Inside a servo motor, three phase contacts plug into spring clips on a circuit board, and whoever fits them cannot see the clips. This part keeps the phases apart and guides the contacts in.

Datum: the board's face and the middle clip's centre. The clips stand in a row at 3.7 pitch, each 1.1 wide, 4.5 long and 3.4 high. The contacts are tails 2 high and 0.5 thick. They arrive parallel to the board, lengthwise to the clips and all from one side, with their middles 2.15 above the board. They may be half a millimetre out sideways.

The plastic sleeve round the tails ends 3.9 from the clips' centre. Later, resin is poured to 1.85 above the board while a plug closes the tails' way in; it must not reach the clips from elsewhere. The phases carry 310 V and the place is hot, about 110 °C. 60,000 a year.

The tails go in blind, so the case is mainly a set of three funnels. Each is 2 mm wide at the outer face and narrows to 0.7. That catches a 0.5 mm tail that is half a millimetre out, which takes 1.5, and brings it within 0.1 of its clip's middle. A throat as wide as the whole clip, 1.1, would let the tail stand 0.3 off centre, where it could butt against the end of a leaf. Left to itself, the case could also sit 0.26 to either side on the clips. So it is glued on with a gauge that centres it: three blades, 0.5 thick in the clips and 0.6 in the throats. The board's designer is asked to have the clips soldered with the same gauge in them, as their legs have 0.15 of play in the board's holes.

Behind each funnel is a room of 1.7 x 4.9 x 3.7 mm, just larger than the clip, which can spring sideways. Lengthwise the draft leaves 0.33 mm in all at the clip's top, enough for the 0.15 of play that the clips' legs have. A room 4.6 long would leave only 0.03, and the case could jam before it reached the board. The closed ends keep 0.75 of wall. At the open ends the funnels slope through 0.65 of it at 45°, and the last 0.1 is straight, so that the throat has no knife edge. With 0.3 of straight they would stand at 55° to the tails' way, and a tail could stub on them. Two millimetres of plastic stand between neighbouring rooms. The roof and the other walls are closed, so resin stays out once the case is glued to the board.

Outside it measures 11 x 6.4 x 4.55. That leaves 0.7 mm to the sleeve, enough for a gate mark up to 0.5 proud. Left to itself, though, the case could slide 0.16 toward the sleeve on the clips, and the clips 0.08 in their holes, which would leave only 0.46. So the gauge also holds the case's outer face 3.2 from the clips' centre while the glue sets, and at least 0.62 is left.

It is injection moulded in flame-retardant PBT with 30 % glass, which insulates and keeps its shape in the heat. The underside is open and every wall has 0.6° of draft, so a plain two-plate mould makes it without slides.

CAD program (FreeCAD, mm):

```python
"""Terminal case. Walls the three terminals off from each other, and funnels the socket's tails into them."""

import math
import FreeCAD as App
import Part
from FreeCAD import Vector

TERMINAL_CASE, TERMINAL_ROOM = (11, 6.4, 4.55), (1.7, 4.9, 3.7)
BLADE_PITCH = 3.7
TAPER = math.tan(math.radians(0.6))


def pad(size, radius, z, grow=0):
    """A rounded rectangle at height z."""
    x, y = size[0] / 2 + grow, size[1] / 2 + grow
    cx, cy = x - radius, y - radius
    k = radius * math.sqrt(0.5)
    corners = [
        (Vector(x, -cy, z), Vector(x, cy, z)),
        (Vector(cx, y, z), Vector(-cx, y, z)),
        (Vector(-x, cy, z), Vector(-x, -cy, z)),
        (Vector(-cx, -y, z), Vector(cx, -y, z)),
    ]
    middles = [
        Vector(cx + k, cy + k, z),
        Vector(-cx - k, cy + k, z),
        Vector(-cx - k, -cy - k, z),
        Vector(cx + k, -cy - k, z),
    ]
    edges = []
    for i, (start, end) in enumerate(corners):
        edges.append(Part.LineSegment(start, end).toShape())
        edges.append(Part.Arc(end, middles[i], corners[(i + 1) % 4][0]).toShape())
    return Part.Wire(edges)


def drafted(points, height):
    """A solid on a counterclockwise outline, narrowing upwards, with cones at its inner corners."""
    inset = height * TAPER
    up = Vector(0, 0, height)
    count = len(points)
    normals = []
    for i, p in enumerate(points):
        along = points[(i + 1) % count] - p
        normals.append(Vector(-along.y, along.x, 0).normalize())

    # where the upper edges end and start at each corner
    arrive, leave = [], []
    for i, p in enumerate(points):
        before, after = normals[i - 1], normals[i]
        if before.cross(after).z > 0:
            corner = p + up + (before + after) * (inset / (1 + before.dot(after)))
            arrive.append(corner)
            leave.append(corner)
        else:
            arrive.append(p + up + before * inset)
            leave.append(p + up + after * inset)

    faces = [Part.Face(Part.makePolygon(points + [points[0]]))]
    top = []
    for i, p in enumerate(points):
        j = (i + 1) % count
        before, after = normals[i - 1], normals[i]
        if before.cross(after).z < 0:
            middle = p + up + (before + after).normalize() * inset
            top.append(Part.Arc(arrive[i], middle, leave[i]).toShape())
            slope = Part.LineSegment(p, leave[i]).toShape()
            angle = math.degrees(before.getAngle(after))
            faces.append(slope.revolve(p, Vector(0, 0, 1), angle))
        top.append(Part.LineSegment(leave[i], arrive[j]).toShape())
        faces.append(Part.Face(Part.makePolygon([p, points[j], arrive[j], leave[i], p])))
    faces.append(Part.Face(Part.Wire(top)))

    skin = Part.makeCompound(faces)
    skin.sewShape()
    solid = Part.makeSolid(skin.Shells[0])
    if solid.Volume < 0:
        solid.reverse()
    return solid


inside, outside = TERMINAL_ROOM[1] / 2, TERMINAL_CASE[1] / 2
inset = TERMINAL_CASE[2] * TAPER
case = Part.makeLoft(
    [pad(TERMINAL_CASE[:2], 0.5, 0), pad(TERMINAL_CASE[:2], 0.5 - inset, TERMINAL_CASE[2], grow=-inset)],
    True,
    True,
)

side = TERMINAL_ROOM[0] / 2
# the throats also take the gauge that centres the case on the clips as it is glued
room = drafted(
    [
        Vector(-side, -inside, 0),
        Vector(side, -inside, 0),
        Vector(side, inside, 0),
        Vector(0.35, inside, 0),
        Vector(0.35, inside + 0.1, 0),
        Vector(1.1, outside + 0.1, 0),
        Vector(-1.1, outside + 0.1, 0),
        Vector(-0.35, inside + 0.1, 0),
        Vector(-0.35, inside, 0),
        Vector(-side, inside, 0),
    ],
    TERMINAL_ROOM[2],
)
for x in (-BLADE_PITCH, 0, BLADE_PITCH):
    case = case.cut(room.translated(Vector(x, 0, 0)))

result = case
Part.show(result)
```
